One half of the gear case in a toy robot's foot. The other half holds the motor.

Positions are (back, up) from the floor point under the ankle; depth is from the parting plane, mm.
- Motor shaft, 2 thick, at (-23.1, 16.5); it ends 11 deep, outside this half. The can is 20 across with flats 15 apart. Its front face is 1.5 deep in this half and its body lies in the other; the shaft must stay 12.1 from the first gear.
- Gear pins, 2 thick, reach 8 deep at (-11, 16.5), (1.1, 16.5), (13.2, 16.5). Gears are 19 across; their faces lie 6.6, 3.4 and 0.2 deep.
- 2 mm axles run at (24, 14) and (-62, 7).
- Ankle pin and link pin, 3 thick, at (0, 43) and (15, 43); the ankle pin runs on through this half into the leg, and the link pin ends 8 deep. A 4 mm link swings centrally between the halves.
- Three 2.6 x 16 tapping screws enter the other half's bosses at (-43, 11), (-4.8, 29.6) and (7.4, 29.6).
- Room: 9.2 deep, from 3.5 up; above 35.5 only from -5.2 to 20.2 back.
- Loads: 0.15 Nm stall at the drive axle; 50 N sideways at the sole.
- 240,000 a year.

Every shaft's position matters here, so they are all formed in one ABS moulding, 9 mm deep with 1.5 mm walls.

Bosses carry the three gear pins, each ending 0.1 mm short of its gear. The axles run directly in greased bores of 2.12 mm. A tower rises to the ankle, where two 7 mm bosses reach in to 2.2 mm from the parting plane and leave the link 0.2 mm of play on each side. The tower under a 50 N sideways pull is to be tested.

The first mesh would open if the motor leaned away. A collar therefore reaches across the parting and surrounds the front 4 mm of the can, with only 0.04 to 0.08 mm of play per side. It is open toward the first gear. Two small posts reach to the motor's face and keep it seated. Three clearance holes take screws into the other half.

CAD program (build123d, mm):

```python
"""Foot case lid. Origin on the floor under the ankle, in the parting plane: y runs back, z up, and depth toward -x (side = -1)."""

from math import atan2, copysign, cos, radians, sin, sqrt, tan
from build123d import *

X = Vector(1, 0, 0)
Z = Vector(0, 0, 1)
CASE_WALL = 1.5  # gear cases
DRAFT = 0.8
PIN_DRAFT = 0.6
BOSS_D = 5.2
PILOT_D = 2.08
CLEAR_D = 2.9
MODULE = 0.5
MESH_PLAY = 0.1
PINION_Z = 12
WHEEL_Z = 36
AXLE_Z = 32
WHEEL_W = 2.5
PINION_W = 4.0
STAGE = MODULE * (PINION_Z + WHEEL_Z) / 2 + MESH_PLAY
PIN_D = 2.0
PIVOT_D = 3.0
GEAR_PIN_L = 16
ABS_PRESS = 0.02
RUN = 0.12
MOTOR_D = 20
MOTOR_FLATS = 15
MOTOR_L = 25
ANKLE_Z = 43
SOLE_FLOOR = 3.5
INSTEP_WALL = 1.5
DECK_Z = 37
FOOT_CASE_X, TRAIN_Z, GEAR_STEP, GEAR_X, FOOT_MOTOR_X = 9, 16.5, 3.2, -6.6, -1.5
MOTOR_COLLAR, COLLAR_OPEN = 4, 4.5  # how far the lid grips the can, and where its collar opens for the first gear
TYRE_D = 28
ROLLER_D = 14
AXLE, ROLLER = (24, TYRE_D / 2), (-62, ROLLER_D / 2)  # (y, z)
LAST_Y = AXLE[0] - sqrt((MODULE * (PINION_Z + AXLE_Z) / 2 + MESH_PLAY) ** 2 - (TRAIN_Z - AXLE[1]) ** 2)
FOOT_MOTOR, *FOOT_GEARS = [(LAST_Y - k * STAGE, TRAIN_Z) for k in (3, 2, 1, 0)]
FOOT_CASE = [(-68, SOLE_FLOOR, 3), (35, SOLE_FLOOR, 3), (35, 23, 6), (23, DECK_Z - INSTEP_WALL, 4), (-36, DECK_Z - INSTEP_WALL, 4), (-52, 14, 4), (-68, 14, 3)]
FOOT_CASE_SCREWS = [(-43, 11), (-4.8, 29.6), (7.4, 29.6)]
LINK_Y = 15
LINK_T = 4
TOWER = [(-5, 33.8), (LINK_Y + 5, 33.8), (LINK_Y + 5, ANKLE_Z + 5, 4.5), (-5, ANKLE_Z + 5, 4.5)]


def rod(a, b, d, d2=None):
    """A round bar from a to b, d across at a and d2 at b."""
    a, b = Vector(a), Vector(b)
    plane, length = Plane(a, z_dir=b - a), (b - a).length
    return Solid.make_cone(d / 2, d2 / 2, length, plane) if d2 and d2 != d else Solid.make_cylinder(d / 2, length, plane)


def boss(tip, way, d, length, draft=PIN_DRAFT):
    """A boss or a core pin: d across at its tip, and growing by its draft along way."""
    return rod(tip, Vector(tip) + way * length, d, d + 2 * length * tan(radians(draft)))


def turned(profile, way=Z, at=(0, 0, 0)):
    """A profile of (radius, height[, corner radius]) turned about way; its seam lies aslant, off every parting."""
    plane = Plane(at, z_dir=way)
    out = plane.x_dir * cos(radians(215)) + plane.y_dir * sin(radians(215))
    return Solid.revolve(Face(Plane(at, out, out.cross(way)) * outline(profile)), 360, Axis(at, way))


def outline(points, inset=0.0, smooth=False):
    """A closed outline through (u, v) or (u, v, corner radius), drawn in by inset; smooth: one curve through them."""
    ps, n = [Vector(*p[:2]) for p in points], len(points)
    hand = copysign(1, sum(a.cross(b).Z for a, b in zip(ps, ps[1:] + ps[:1])))
    ways = [(ps[(k + 1) % n] - ps[k]).normalized() for k in range(n)]
    if smooth:
        return Wire([Edge.make_spline([p + Z.cross(ways[k - 1] + ways[k]).normalized() * hand * inset for k, p in enumerate(ps)], periodic=True)])
    corners = []
    for k, p in enumerate(ps):
        a, b = ways[k - 1], ways[k]
        p, bend = p + Z.cross(a + b) * (hand * inset / (1 + a.dot(b))), atan2(a.cross(b).Z, a.dot(b))
        if len(points[k]) < 3:
            corners.append((p,))
            continue
        r = max(points[k][2] - inset * copysign(1, bend * hand), 0.2)
        leg = r * tan(abs(bend) / 2)
        corners.append((p - a * leg, p + (b - a).normalized() * r * (1 / cos(bend / 2) - 1), p + b * leg))
    edges = []
    for c, following in zip(corners, corners[1:] + corners[:1]):
        edges += [Edge.make_three_point_arc(*c)] if len(c) > 1 else []
        edges += [Edge.make_line(c[-1], following[0])] if (c[-1] - following[0]).length > 1e-6 else []
    return Wire(edges)


def prism(plane, points, a, b, draft=0.0, inset=0.0, smooth=False):
    """The outline at a along the plane's normal, drawn on to b and narrowing by its draft."""
    first = plane.offset(a) * outline(points, inset, smooth)
    if not draft:
        return Solid.extrude(Face(first), plane.z_dir * (b - a))
    return Solid.make_loft([first, plane.offset(b) * outline(points, inset + abs(b - a) * tan(radians(draft)), smooth)], ruled=True)


def along_x(points, x0, x1, draft=0.0, inset=0.0, smooth=False):
    return prism(Plane.YZ, points, x0, x1, draft, inset, smooth)


def rect(u0, u1, v0, v1, r=None):
    return [(u, v, r) if r else (u, v) for u, v in ((u0, v0), (u1, v0), (u1, v1), (u0, v1))]


def one(shape):
    """The solid that a boolean leaves."""
    return max(shape.solids(), key=lambda s: s.volume)


def common(shape, *others):
    """What the shapes share."""
    for other in others:
        solids = shape.intersect(other).solids()
        shape = solids[0] if len(solids) == 1 else Compound(list(solids))
    return shape


def core_pin(mouth, way, d, depth, lead=0.4):
    """A drafted hole, d across at its chamfered mouth."""
    return turned([(0, -0.2), (d / 2 + lead + 0.2, -0.2), (d / 2, lead), (d / 2 - depth * tan(radians(PIN_DRAFT)), depth), (0, depth)], way, mouth)


def seat_hole(mouth, way, d, depth):
    """A straight seat for a steel pin, with its lead-in."""
    return turned([(0, -0.2), (d / 2 + 0.5, -0.2), (d / 2, 0.3), (d / 2, depth), (0, depth)], way, mouth)


def tapered_seat(mouth, way, d, depth, land=2.8):
    """A deep seat for a steel pin: d across on the land at its far end, and drafted from there to its mouth."""
    r = d / 2 + (depth - land) * tan(radians(PIN_DRAFT))
    return turned([(0, -0.2), (r + 0.45, -0.2), (r, 0.25), (d / 2, depth - land), (d / 2, depth), (0, depth)], way, mouth)


def screw_boss(tip, way, length=60):
    """The boss round a screw, from its tip along way."""
    return boss(tip, way, BOSS_D, length)


def pilot(tip, way, depth=8):
    return core_pin(tip, way, PILOT_D, depth, 0.3)


def cut(*tools):
    """Takes these shapes from the piece that is being built."""
    add(list(tools), mode=Mode.SUBTRACT)


def facing(at, way, across=None):
    """The place of a part whose own z points along way."""
    return Plane(origin=at, x_dir=across, z_dir=way).location


def motor_outline(play=0.0):
    """The can's section, its flats toward y."""
    r, flat = MOTOR_D / 2 + play, MOTOR_FLATS / 2 + play
    x = sqrt(r * r - flat * flat)
    return Wire([Edge.make_three_point_arc((x, -flat), (r, 0), (x, flat)), Edge.make_line((x, flat), (-x, flat)),
                 Edge.make_three_point_arc((-x, flat), (-r, 0), (-x, -flat)), Edge.make_line((-x, -flat), (x, -flat))])


def motor_cup(place, z0, z1, play, draft=PIN_DRAFT):
    """A cradle or its pocket round a motor at place: play at z0, and more by the draft at z1."""
    return Solid.make_loft([place * Pos(0, 0, z) * motor_outline(play + abs(z - z0) * tan(radians(draft))) for z in (z0, z1)], ruled=True)


FOOT_MOTOR_AT = facing((FOOT_MOTOR_X, *FOOT_MOTOR), -X, Z)


def motor_collar():
    """Reaches from the lid round the front of the can, and so holds the pinion in mesh; it is open toward the first gear."""
    (y, z), mouth, root = FOOT_MOTOR, -MOTOR_COLLAR, FOOT_CASE_X - CASE_WALL / 2 + FOOT_MOTOR_X
    lead_in = motor_cup(FOOT_MOTOR_AT, mouth + 0.8, mouth - 0.1, 0.05, 25)
    floor = along_x(rect(y - 7.5, y + 7.5, SOLE_FLOOR + 0.8, z - 7), 0, CASE_WALL / 2 - FOOT_CASE_X, -PIN_DRAFT)
    shape = motor_cup(FOOT_MOTOR_AT, mouth, root, 1.3).fuse(floor).cut(motor_cup(FOOT_MOTOR_AT, root + 1, mouth - 1, -0.04), lead_in)
    return one(common(shape, along_x(rect(y - 15, y + COLLAR_OPEN, 0, 40), 4, -10, -PIN_DRAFT)))


side = -1

way, inside = X * side, FOOT_CASE_X - CASE_WALL
at = lambda x, spot: (x * side, *spot)
with BuildPart() as part:
    add(along_x(FOOT_CASE, 0, FOOT_CASE_X * side, DRAFT))
    add(along_x(TOWER, inside * side, FOOT_CASE_X * side))
    cut(along_x(FOOT_CASE, 0, inside * side, DRAFT, CASE_WALL))
    for k, spot in enumerate(FOOT_GEARS):
        face = (GEAR_X + k * GEAR_STEP + (WHEEL_W + PINION_W) * (side > 0)) * side + 0.1
        add(boss(at(face, spot), way, 4.4, inside + 0.5 - face))
        cut(tapered_seat(at(face, spot), way, PIN_D + 0.05, GEAR_PIN_L / 2 - face, 0.5))
    add([boss(at(LINK_T / 2 + 0.2, (y, ANKLE_Z)), way, 7, 6) for y in (0, LINK_Y)])
    cut(tapered_seat(at(LINK_T / 2 + 0.2, (0, ANKLE_Z)), way, PIVOT_D + (-ABS_PRESS if side > 0 else 0.05), 7), tapered_seat(at(LINK_T / 2 + 0.2, (LINK_Y, ANKLE_Z)), way, PIVOT_D + 0.05, 5.8, 0.5))
    add(boss(at(4, ROLLER), way, 5.6, 4))
    cut(seat_hole(at(inside, AXLE), way, PIN_D + RUN, 2), tapered_seat(at(4, ROLLER), way, PIN_D + RUN, 5.2, 2))
    add([screw_boss(at(0, spot), way, inside + 0.5) for spot in FOOT_CASE_SCREWS])
    if side > 0:
        cut(*(pilot(at(0, spot), way, 7.5) for spot in FOOT_CASE_SCREWS))
        add(motor_cup(FOOT_MOTOR_AT, -MOTOR_L - CASE_WALL, FOOT_MOTOR_X - inside, CASE_WALL))
        cut(motor_cup(FOOT_MOTOR_AT, -MOTOR_L, FOOT_MOTOR_X - inside + 0.5, 0.05), rod((20, *FOOT_MOTOR), (30, *FOOT_MOTOR), 13))
    else:
        cut(*(boss(at(FOOT_CASE_X + 0.1, spot), -way, CLEAR_D, 10) for spot in FOOT_CASE_SCREWS), rod((-10, *FOOT_MOTOR), (-7, *FOOT_MOTOR), 3))
        add(motor_collar())
        add([boss((FOOT_MOTOR_X, FOOT_MOTOR[0] - 2.5, TRAIN_Z + z), way, 3, 6.5) for z in (-6.5, 6.5)])  # they hold the motor in its cup

result = part.part
```
